A satellite receiver, 60 x 60 x 10 mm, lies glued on the top cover of a cargo drone and needs a hood that keeps off rain, dust and knocks but lets radio signals through. The cover is 1.5 mm sheet with four 4 mm holes at 46 mm to each side and 29 mm fore and aft of the receiver's centre, reachable from below only; raised panels round the place leave an opening of 119 x 85 mm with 16.5 mm corners. We need 60 a year.

Metal would blind the receiver, so the hood is nylon. Sixty a year don't repay a mould, and PA12 printed from powder needs none.

The outline is 118 x 84 mm with 16 mm corners, which leaves 0.5 mm to the panels all round. The hood is 14 mm high. Its side walls are 2 mm and its roof 3 mm, so 11 mm remains inside and the receiver has 1 mm of air above it. The top is flat, so that rain can run off over its edge. A dish in it, even 1 mm deep, would have no outlet: rain would stand in it over the receiver, and 1 mm of water can take over half of a satellite signal's power.

Four 9 mm bosses stand over the cover's holes. Each has a 2.8 mm pilot, 11 mm deep, for a 3.5 mm tapping screw from below, so no hole breaks the top where rain falls. The top edge is rounded by 4 mm.

The rim gets a 2 mm bead of neutral-cure silicone all round before the hood is screwed down. The 0.5 mm gap round it holds rain, and water would creep in under a rim that stood dry on the sheet. Whenever the hood has been off, it needs a new bead.

The part in CadQuery (millimetres):

```python
"""Dome. Radio-clear hood over the satellite receiver. Its rim is set in silicone."""

import cadquery as cq

TAPPING_PILOT = 2.8
DOME, DOME_R, DOME_WALL = (118, 84, 14), 16, 2
DOME_SCREWS = [(sx * 46, sy * 29) for sx in (-1, 1) for sy in (-1, 1)]
LOW = (True, True, False)

w, d, h = DOME
cavity_h = h - DOME_WALL - 1

posts = cq.Workplane("XY").pushPoints(DOME_SCREWS).circle(4.5).extrude(cavity_h)
cavity = (
    cq.Workplane("XY")
    .box(w - 2 * DOME_WALL, d - 2 * DOME_WALL, cavity_h, centered=LOW)
    .edges("|Z")
    .fillet(DOME_R - DOME_WALL)
    .cut(posts)
)
pilots = cq.Workplane("XY").pushPoints(DOME_SCREWS).circle(TAPPING_PILOT / 2).extrude(h - 3)

dome = (
    cq.Workplane("XY")
    .box(w, d, h, centered=LOW)
    .edges("|Z")
    .fillet(DOME_R)
    .faces(">Z")
    .edges()
    .fillet(4)
    .cut(cavity)
    .cut(pilots)
)

result = dome
```
